- The end piece of a display snake that is bent by hand. Its free end must read as an open mouth, seen from the side.
- From the hinge pin, which lies along Y at x = 0, the body runs outward along x. Z is up.
- Mating tongue: rift-sawn maple, 9.02 mm thick, with an end radius of 7.5 mm about the pin.
- Mating collar: a round seat of 11 mm radius, and two stop flats at each end of travel, ±60°. They touch the flank 10.5 mm from the pin axis, from 3.3 to 7.8 mm behind the pin.
- Pin: 3 mm sleeve, flush heads 6 mm across and 1 mm thick. One head sits on a 1.5 mm spring stack and a 0.5 mm shim, pressed with 84 N.
- The hinge slips at about 0.45 N m. Hands may push with 3 N m at the stops.
- Indoor use; 40 a year.

A second, empty fork makes the mouth. Its slot is level, so the cheeks above and below it become jaws. It also has a plain 3.2 mm cross hole.

The stops set the width at 21 mm. Both slots are 9 mm wide and reach 9.5 mm behind their centres, which are 23 mm apart. The hinge slot clears its tongue by 2 mm, and a 4 mm web remains between the roots. Roots as deep as the 10.5 mm nose radius would halve that web.

I mill it from rift-sawn maple too, grain lengthwise, to match the tongue's swelling. Counterbores of 1 and 3 mm sink the heads, and the deeper one leaves half of the 6 mm cheek.

The edges are rounded to only 0.5 mm, so each stop flat bears on 5.5 mm of cheek. At 10 MPa the flank takes 2 × 4.5 × 5.5 × 10 × 5.5 mm = 2.7 N m, or about 3.2 with friction. That just covers the 3 N m push. Edges rounded to 3 mm would leave each flat 3 mm of cheek, and the flank would take 2 × 4.5 × 3 × 10 × 5.5 mm = 1.5 N m, or about 1.9 with friction: hard use would dent it.

The part in OpenSCAD (millimetres):

```openscad
// Tip link.

$fn = 96;
eps = 0.05;

// Pin: a sleeve nut and its screw (a Chicago screw), whose flat heads are alike
sleeve = 3;  // the plain outside, on which the tongue turns
head = 6;
head_t = 1;

// Spring: one DIN 2093 disc spring
free = 0.45;  // height, unloaded

// Pivot
discs = 4;  // in series, bought as a stack with an outer edge at each end: its travel follows the wood through the seasons
squeeze = 0.3;  // of the whole stack, set by the screw

// Link
width = 21;  // square, and twice the radius of the noses
span = 23;  // pin to pin
slot = 9;  // the tongue is sanded to a push fit in its own fork
root = 9.5;  // how far the slot runs on behind the pin
edge = 0.5;  // radius of the outer edges: small, so that the stops bear on nearly the whole cheek

PIN_PLAY = 0.2;  // pin holes over the sleeve
HEAD_PLAY = 0.3;  // counterbores over the heads
CHAMFER = 0.3;  // lead-in of the cheek's hole, the sleeve and the screw
FORK_LEAD = 0.8;  // ramp inside each nose, which leads the snug tongue in
FORK_LEAD_SHIFT = 1.5;  // the ramp's centre lies this far behind the pin, so that it runs out toward the flanks
SHIM_T = 0.5;

pin_hole = sleeve + PIN_PLAY;
counterbore = head + HEAD_PLAY;
stack_height = discs * free - squeeze;  // of the disc springs, as set
spring_well = SHIM_T + stack_height + head_t;  // depth of the counterbore that takes the shim, the springs and the sleeve nut's head

radius = width / 2;
cheek_face = slot / 2;

// A frame on each pin: z along the pin toward the screw, x toward the nose. The pins are crossed.
module inner_fork() {
    rotate([90, 0, 180]) children();
}

module outer_fork() {
    translate([span, 0, 0]) children();
}

// round nose, with its outer edges rounded
module nose() {
    rotate_extrude()
        intersection() {
            offset(r = edge) square(width - 2 * edge, center = true);
            translate([0, -width]) square(2 * width);
        }
}

module fork_slot() {
    translate([-root, -width, -cheek_face])
        cube([root + radius + eps, 2 * width, slot]);
    // lead-in ramps
    ramp = radius + FORK_LEAD_SHIFT;
    inside = ramp - FORK_LEAD - eps;
    outside = ramp + eps;
    translate([-FORK_LEAD_SHIFT, 0, 0])
        rotate([0, 0, -90])
            rotate_extrude(angle = 180)
                polygon([
                    [inside, -cheek_face + eps],
                    [outside, -cheek_face - FORK_LEAD - eps],
                    [outside, cheek_face + FORK_LEAD + eps],
                    [inside, cheek_face - eps]
                ]);
}

module bore() {
    cylinder(h = width + 2 * eps, d = pin_hole, center = true);
}

// countersink that opens upward at height z
module lead_in(z) {
    translate([0, 0, z - CHAMFER])
        cylinder(h = CHAMFER + eps, d1 = pin_hole, d2 = pin_hole + 2 * (CHAMFER + eps));
}

module head_room(depth) {
    translate([0, 0, radius - depth])
        cylinder(h = depth + eps, d = counterbore);
}

// pin hole, with room for a flush head
module pivot_hole() {
    bore();
    head_room(head_t);
    mirror([0, 0, 1]) {
        head_room(spring_well);
        lead_in(radius - spring_well);  // lead-in for the sleeve
    }
}

// The outer fork stays empty, with a plain hole.
module mouth_hole() {
    bore();
    lead_in(radius);
    mirror([0, 0, 1]) lead_in(radius);
}

difference() {
    hull() {
        inner_fork() nose();
        outer_fork() nose();
    }
    inner_fork() {
        fork_slot();
        pivot_hole();
    }
    outer_fork() {
        fork_slot();
        mouth_hole();
    }
}
```
